- Carries a robot's head on the output of its neck pitch actuator, and nods with it by 20 degrees one way and 49 the other.
- Datum: the pitch axis at the head's middle plane.
- Fixed neck: a drum of 25 mm radius, reaching 24 to each side.
- Actuator output: on the left, face at 25; four M3 threads on a 17 circle, and a 6 mm pilot standing 2 proud.
- On the right, a separate bearing cheek has its inner face at 25, with M3 clearance holes 13 ahead and 28.5 up, and 1 ahead and 30.5 up.
- Head plate: upright, its back 6 ahead of the axis; M4 clearance holes 16 to each side, 44 up.
- A round cover, 4 high in a 37 mm bore, must hide the output's screws and lie flush.
- The head shell's opening is 33 to each side.
- Loads: 6 N m, and 1 kN on the face 87 up in a fall.
- 1,000 a year.

One piece makes the left cheek, the bridge over the drum and the upright for the head plate. The right side stays open: a closed fork couldn't slide sideways over the actuator's pilot.

It is milled from a block of 6061. The cheek is 7.5 mm thick, which is 4 for the cover's recess and 3.5 of web for four countersunk M3 screws. Its outer face ends at 32.5, inside the shell's opening.

The bridge's underside is an arc of 25.7 mm radius about the pitch axis, so it clears the drum by 0.7 at every angle. Its far end has two M3 threads for the other cheek.

The upright is 50 wide and 9 thick at its foot, 34 above the axis. The M4 threads go right through it and make its weakest section: the fall bends it there by 1 kN x 43 mm over 494 mm³, or 87 MPa, against a yield of about 240.

CAD program (CadQuery, mm):

```python
"""Neck fork."""

import math
import cadquery as cq


def polar(radius, angle, u=0.0, v=0.0):
    return u + radius * math.cos(math.radians(angle)), v + radius * math.sin(math.radians(angle))


def belt(plane, *wheels):
    """The outline that a belt takes anticlockwise round wheels (u, v, radius)."""
    normals = [
        math.degrees(math.atan2(b[1] - a[1], b[0] - a[0]) - math.acos((a[2] - b[2]) / math.dist(a[:2], b[:2])))
        for a, b in zip(wheels, wheels[1:] + wheels[:1])
    ]
    for k, (u, v, r) in enumerate(wheels):
        sweep = (normals[k] - normals[k - 1]) % 360
        start, middle, end = (polar(r, normals[k - 1] + sweep * f, u, v) for f in (0, 0.5, 1))
        plane = plane.lineTo(*start) if k else plane.moveTo(*start)
        plane = plane.threePointArc(middle, end)
    return plane.close()


PITCH = {3: 0.5}
CLEARANCE = {3: 3.4}
COUNTERSINK = 2.24  # ISO 10642 head, in diameters
DRILL_POINT = 0.3  # length of a drill's point, in diameters

RUN_GAP = 1
BRACKET_Y = -6
NECK_R, NECK_HALF, CHEEK_X, FORK_TOP = 25, 24, 32.5, 32
SERVO_OUTPUT_D = 17
JOINT_CAP_D, JOINT_CAP_H = 37, 4
BRACKET_SCREWS = [(x, 44) for x in (16, -16)]
FORK_SCREWS = [(-13, 28.5), (BRACKET_Y + 5, 30.5)]


def tapped(m, length):
    """The space of a blind tapped hole that runs from the origin along x."""
    r = m / 2
    core = r - PITCH[m] / 2
    depth = length + 2 * PITCH[m]
    return (
        cq.Workplane("XY")
        .polyline([(0, 0), (0, r), (length, r), (length, core), (depth, core), (depth + 2 * core * DRILL_POINT, 0)])
        .close()
        .revolve(360, (0, 0, 0), (1, 0, 0))
    )


def make_neck_fork():
    inner = NECK_HALF + RUN_GAP
    cap_seat = cq.Workplane("YZ", origin=(CHEEK_X - JOINT_CAP_H, 0, 0))

    cheek = belt(
        cq.Workplane("YZ", origin=(inner, 0, 0)),
        (0, 0, NECK_R), (21, 0, 6), (20, FORK_TOP - 2, 4), (-17, FORK_TOP - 2, 4),
    ).extrude(CHEEK_X - inner)

    bridge = (
        cq.Workplane("YZ")
        .polyline([
            (-22.4, 14), (-20.6, FORK_TOP + 2), (BRACKET_Y, FORK_TOP + 2), (BRACKET_Y, 50),
            (BRACKET_Y + 8, 50), (BRACKET_Y + 10, 20), (-12, 14),
        ])
        .close()
        .extrude(inner, both=True)
        .edges("|X").edges(cq.selectors.NearestToPointSelector((0, -20.6, FORK_TOP + 2))).fillet(4)
        .edges("|X and >Z").fillet(1)
        .cut(cq.Workplane("YZ").circle(NECK_R + 0.7).extrude(40, both=True))
        .cut(cq.Workplane("XY").box(80, 30, 17, centered=(True, False, False)).translate((0, -30, 0)))
    )

    part = cheek.union(bridge).cut(cap_seat.circle(JOINT_CAP_D / 2).extrude(JOINT_CAP_H))

    part = (
        part.copyWorkplane(cap_seat)
        .polarArray(SERVO_OUTPUT_D / 2, 45, 360, 4)
        .cskHole(CLEARANCE[3], COUNTERSINK * 3, 90)
        .pushPoints([(0, 0)])
        .cskHole(6.02, 6.62, 90)
    )
    for y, z in FORK_SCREWS:
        part = part.cut(tapped(3, 8).translate((-inner, y, z)))
    return part.cut(
        cq.Workplane("XZ", origin=(0, BRACKET_Y, 0)).pushPoints(BRACKET_SCREWS).circle(4 / 2).extrude(-8.6)
    )


result = make_neck_fork()
```
